Please design the support for the far end of a long ball screw. It also serves as the axis's end stop.

Datum is the screw's axis. The support stands on a milled steel seat 75 mm below it, 224 mm wide and 14.5 thick, of which the lower 10 can be tapped. The bearing is 62 mm outside and 16 wide, and carries about 120 N. It must be free to slide lengthways, as the screw is 2.8 m long between its bearings and warms up. The table's underside passes 71 mm above the axis.

If the drive loses torque, two rubber buffers of 40 mm strike the support's face, their centres 75 mm to each side of the axis and 24 above it. Together they push with about 9 kN at the peak. The support's place is found by lining up the screw, and must then never shift. 120 a year.

The bearing load is trivial; the buffers size this part. Their discs reach 95 mm sideways and 44 mm above the axis, so the block is 190 wide and its top lies 45 above the axis. Each buffer then lands fully on steel.

The blow acts 99 mm above the seat and tries to tip a block 50 mm long. Four M10 screws run down through its full height of 120 mm. The front pair takes about 11 kN each, which a tightened M10 of class 8.8 holds. Two 8 mm dowels, reamed after lining up, keep the block in place; wider holes above them let them be driven and pulled from the top.

The bore of 62 goes straight through, with a lead-in at the screw's side. The bearing can slide either way: 10 K of warming lengthens the screw by 0.34 mm. The block is milled and bored from C45, as one solid piece.

The model, in build123d:

```python
"""X tail support. The origin lies on the screw's axis, in the face that the buffers strike; z runs along the screw, and y (BACK) points up."""

from types import SimpleNamespace as Sizes
from build123d import *

UP, DOWN, LEFT, RIGHT, FRONT, BACK = (0, 0, 1), (0, 0, -1), (-1, 0, 0), (1, 0, 0), (0, -1, 0), (0, 1, 0)
BOTH = (-1, 1)
LEAD_IN = 0.8  # chamfer at bores and shaft ends
WELD_STOCK = 3
CLEAR = {3: 3.4, 4: 4.5, 5: 5.5, 6: 6.6, 8: 9, 10: 11, 16: 18}  # ISO 273
DOWEL = Sizes(d=8, long=30, inset=18, deep=13)  # ISO 8735; seats and housings are lined up first, then reamed and pinned
GUIDE_30 = Sizes(w=28, h=26, waist=20.5, pitch=80, screw=8, sink=12, high=42, gap=6, wide=90, body=58, flange=16, long=97, steel=70, holes=(52, 72), thread=10)  # ISO 12090 size 30
BED_L, BED_W, WALL = 3500, 1000, 10
SHOULDER_Z = 620
INNER_L = BED_L - 2 * WALL
SHOULDER = Sizes(w=240, h=60, wall=6, long=INNER_L)
RIB_TOP = SHOULDER_Z - SHOULDER.h
DECK_Z = RIB_TOP + WALL
X_PAD = Sizes(w=50, h=30, long=BED_L, seat=24.5)
X_RAIL_Y = (BED_W - X_PAD.w) / 2
X_RAIL_Z = SHOULDER_Z + X_PAD.seat
DECK_PAD_T = 4.5  # as milled
DECK_PAD_Z = DECK_Z + DECK_PAD_T
TABLE_X = 230
STRIPS, STRIP_W, SLOT_W = 5, 390, 125
STRIP_PITCH = STRIP_W + SLOT_W
TABLE_W = STRIPS * STRIP_PITCH - SLOT_W
FRONT_Y, REAR_Y = -820, 1230
GIRDER_X = STRIP_PITCH
FASCIA = Sizes(t=8, h=168, corner=215)
FRAME = dict(w=40, h=120, wall=4, r=6)
SIDE_TUBE = Sizes(**FRAME, long=REAR_Y - FRONT_Y - FASCIA.t)
FRONT_TUBE = Sizes(**FRAME, long=TABLE_W - 2 * SIDE_TUBE.w)
REAR_TUBE = Sizes(**FRAME, long=TABLE_W)
INSIDE_FRONT, INSIDE_REAR = FRONT_Y + FASCIA.t + FRONT_TUBE.w, REAR_Y - REAR_TUBE.w
FLAT_TUBE = dict(w=100, h=50, wall=4, r=6)
GIRDER = Sizes(**FLAT_TUBE, long=INSIDE_REAR - INSIDE_FRONT)
SADDLE = Sizes(w=120, h=40, long=2 * GIRDER_X + GIRDER.w, seat=5.5)
BRIDGE = Sizes(w=100, h=25, long=2 * X_RAIL_Y - SADDLE.w, seat=3)
Y_RAIL = Sizes(long=1640, mid=285)
Y_PAD = Sizes(w=50, h=15, long=Y_RAIL.long, seat=9.5)
SADDLE_Z = X_RAIL_Z + GUIDE_30.high
GIRDER_Z = SADDLE_Z + SADDLE.h - SADDLE.seat
BRIDGE_Z = GIRDER_Z - BRIDGE.h + BRIDGE.seat
Y_RAIL_Z = GIRDER_Z + GIRDER.h + Y_PAD.seat
STRIKE = Sizes(w=140, h=87, t=20, y=-498)  # the Y buffers' front stop
SEAT_PAD_T = 11.5  # as milled
SEAT = Sizes(w=150, h=130, plate=15, cheek=15, room=82, block=40)
BLOCK_Z = SEAT.plate + SEAT.room
SEAT_L = BLOCK_Z + SEAT.block
NIP = 0.4  # the thrust pair stands proud of its seat, so that the cap always clamps it
BEARING_Z = BLOCK_Z - NIP
PACKER_T = 4  # ground to suit, to bring the nut into line with its screw
SEAT_BASE = Sizes(w=214, t=10, holes=(186, 90))
TAIL_T = 50
TAIL_HOLES_Z = (12, 38)
X = Sizes(name="X", stroke=2500, overrun=60, mid=-160, start=-1439, z=DECK_PAD_Z + SEAT_BASE.t + SEAT.h / 2, d=40, lead=40, ball=6,
          journal=30, outer=62, wide=16, race=9.5, land=41, lip=54, cap=90, cap_circle=76, lock=45, groove=28.6, clip=1.5,  # bearings 7206 and 6206, DIN 471
          nut=73, nut_l=88, flange=114, flange_t=17, flats=84, circle=93, bolt=10,
          housing=190, housing_l=75, under=44, hold=75, crown=45, tail_hold=75, grease=1,
          buffer=Sizes(d=40, high=50, near=55, far=75, up=24))
Y = Sizes(name="Y", stroke=1250, overrun=25, mid=245, start=FRONT_Y - SEAT_PAD_T - SEAT_L, z=760, d=32, lead=32, ball=5,
          journal=25, outer=52, wide=15, race=8, land=34, lip=45, cap=80, cap_circle=66, lock=38, groove=23.9, clip=1.2,  # bearings 7205 and 6205, DIN 471
          nut=58, nut_l=71, flange=92, flange_t=15, flats=68, circle=74, bolt=8,
          housing=140, housing_l=60, under=36, hold=36, crown=46, tail_hold=58, grease=-1,
          buffer=Sizes(d=30, high=40, near=54, far=54, up=30))
BEAM_Z = Y_RAIL_Z + GUIDE_30.high
X.wall, X.stop, X.over, X.foot = SEAT_L, SEAT_L, BRIDGE_Z - PACKER_T - X.z, X.z - DECK_PAD_Z
Y.wall, Y.stop, Y.over, Y.foot = INSIDE_FRONT - Y.start, STRIKE.y - Y.start, BEAM_Z - PACKER_T - Y.z, Y.z - GIRDER_Z + WELD_STOCK
for axis in (X, Y):
    axis.ends = [axis.mid + s * axis.stroke / 2 for s in BOTH]
    axis.range = [end + s * axis.overrun for end, s in zip(axis.ends, BOTH)]
    axis.shoulder = BEARING_Z + 2 * axis.wide
    axis.housing_z = axis.stop + axis.buffer.high - axis.range[0]
    axis.nut_z = axis.housing_z + axis.housing_l
    axis.tail_z = axis.nut_z + axis.range[1] + axis.buffer.high
    axis.float_z = axis.tail_z + 6
    axis.elbow = (axis.grease * (axis.flange / 2 - 5), 0, axis.flange_t + 5)
BOX = Sizes(y=-30, cap=6, lip=5, inner=84, outer=800, gap=110)
BOX_TUBE = dict(w=120, h=40, wall=4, r=6)
BEAM_TUBE = Sizes(**BOX_TUBE, long=GIRDER_X - BOX.gap / 2 - BOX.cap - BOX.inner)
BOX_FRONT, BOX_BACK = (BOX.y + s * BEAM_TUBE.w / 2 for s in BOTH)
PLATE_Z = BEAM_Z - WELD_STOCK
BOX_Z = PLATE_Z - BEAM_TUBE.h
GREASER_X = dict(X=257, Y=302)  # under the third slot, where a grease gun reaches


def plain(d, depth, spots, along=DOWN, **more):
    return [dict(at=at, along=along, d=d, depth=depth, **more) for at in spots]


def through(d, thick, spots, along=DOWN, **more):
    return plain(d, thick + 1 + round(0.3 * d), spots, along, **more)


def reamed(d, thick, spots, along=DOWN, under=0, edge=0.5):
    return through(d - 0.2, thick + 2, spots, along, ream=round(d - under, 2), countersink=d + 2 * edge)


def tail_spots(a, y):
    return [(s * a.tail_hold, y, z) for s in BOTH for z in TAIL_HOLES_Z]


def tail_pins(a, y):
    return [(s * (a.tail_hold - DOWEL.inset), y, TAIL_T / 2) for s in BOTH]


def tail_holes(a):
    high, fit = a.foot + a.crown, DOWEL.long / 2 + 5
    return (through(CLEAR[10], high, tail_spots(a, -a.foot), BACK) + reamed(DOWEL.d, fit, tail_pins(a, -a.foot), BACK)
            + plain(CLEAR[10], high - fit, tail_pins(a, a.crown), FRONT))


CUT = Mode.SUBTRACT
STANDING = (Align.CENTER, Align.MIN)


def facing(at, z=UP, x=None):
    return Plane(origin=at, x_dir=x or (BACK if abs(z[0]) == 1 else RIGHT), z_dir=z).location


def limits(*spans):
    """Low and high of each span; a single number is a width about the middle."""
    return [sorted(v) if isinstance(v, tuple) else (-v / 2, v / 2) for v in spans]


def block(xs, ys, zs, mode=Mode.ADD):
    spans = limits(xs, ys, zs)
    with Locations(tuple(low for low, _ in spans)):
        Box(*(high - low for low, high in spans), align=Align.MIN, mode=mode)


def rod(d, long, at=(0, 0, 0), along=UP, mode=Mode.ADD, tip=None):
    """A cylinder, or a cone that ends at the diameter tip."""
    with Locations(facing(at, along)):
        if tip is None:
            Cylinder(d / 2, long, align=(Align.CENTER, *STANDING), mode=mode)
        else:
            Cone(d / 2, tip / 2, long, align=(Align.CENTER, *STANDING), mode=mode)


def outline(*corners, mode=Mode.ADD):
    turning = sum(a[0] * b[1] - b[0] * a[1] for a, b in zip(corners, corners[1:] + corners[:1]))
    Polygon(*(corners if turning > 0 else corners[::-1]), align=None, mode=mode)


def turned(*corners, mode=Mode.ADD):
    """A body of revolution about z through corners (diameter, z)."""
    with BuildSketch(Plane.XZ) as section:
        outline(*[(d / 2, z) for d, z in corners])
    revolve(section.sketch, Axis.Z, mode=mode)


def seat(d, deep, z=0, way=1):
    """A bore along z with a lead-in at its mouth."""
    turned((0, z), (d + 2 * LEAD_IN, z), (d, z + way * LEAD_IN), (d, z + way * deep), (0, z + way * deep), mode=CUT)


def drill(holes):
    kinds = {}
    for hole in holes:
        kinds.setdefault(tuple((k, v) for k, v in hole.items() if k not in ("at", "along")), []).append(facing(hole["at"], hole["along"]))
    for kind, places in kinds.items():
        hole = dict(kind)
        d = hole.get("ream", hole["d"])
        with Locations(*places):
            rod(d, hole["depth"], mode=CUT)
            if "angle" not in hole:
                rod(d, 0.3 * d, (0, 0, hole["depth"]), mode=CUT, tip=0)
            if "tap" in hole:
                rod(hole["tap"], hole["tap_depth"], mode=CUT)
            if "countersink" in hole:
                rod(hole["countersink"], hole["countersink"] / 2, mode=CUT, tip=0)


TABLE = Pos(TABLE_X, 0, 0)
X.way, X.on, X.moves, X.place = RIGHT, "bed", "table", facing((X.start, 0, X.z), RIGHT, BACK)
Y.way, Y.on, Y.moves, Y.place = BACK, "table", "beam", facing((TABLE_X, Y.start, Y.z), BACK, LEFT)
X.greaser = TABLE * facing((GREASER_X["X"], SADDLE.w / 2 - X_RAIL_Y, GIRDER_Z - SADDLE.h / 2), BACK, LEFT)
Y.greaser = TABLE * facing((GREASER_X["Y"], BOX_FRONT, BOX_Z + BEAM_TUBE.h / 2), FRONT)
a = X

with BuildPart() as piece:
    block(a.housing, (-a.foot, a.crown), (0, TAIL_T))
    seat(a.outer, TAIL_T)
    drill(tail_holes(a))

result = piece.part
```
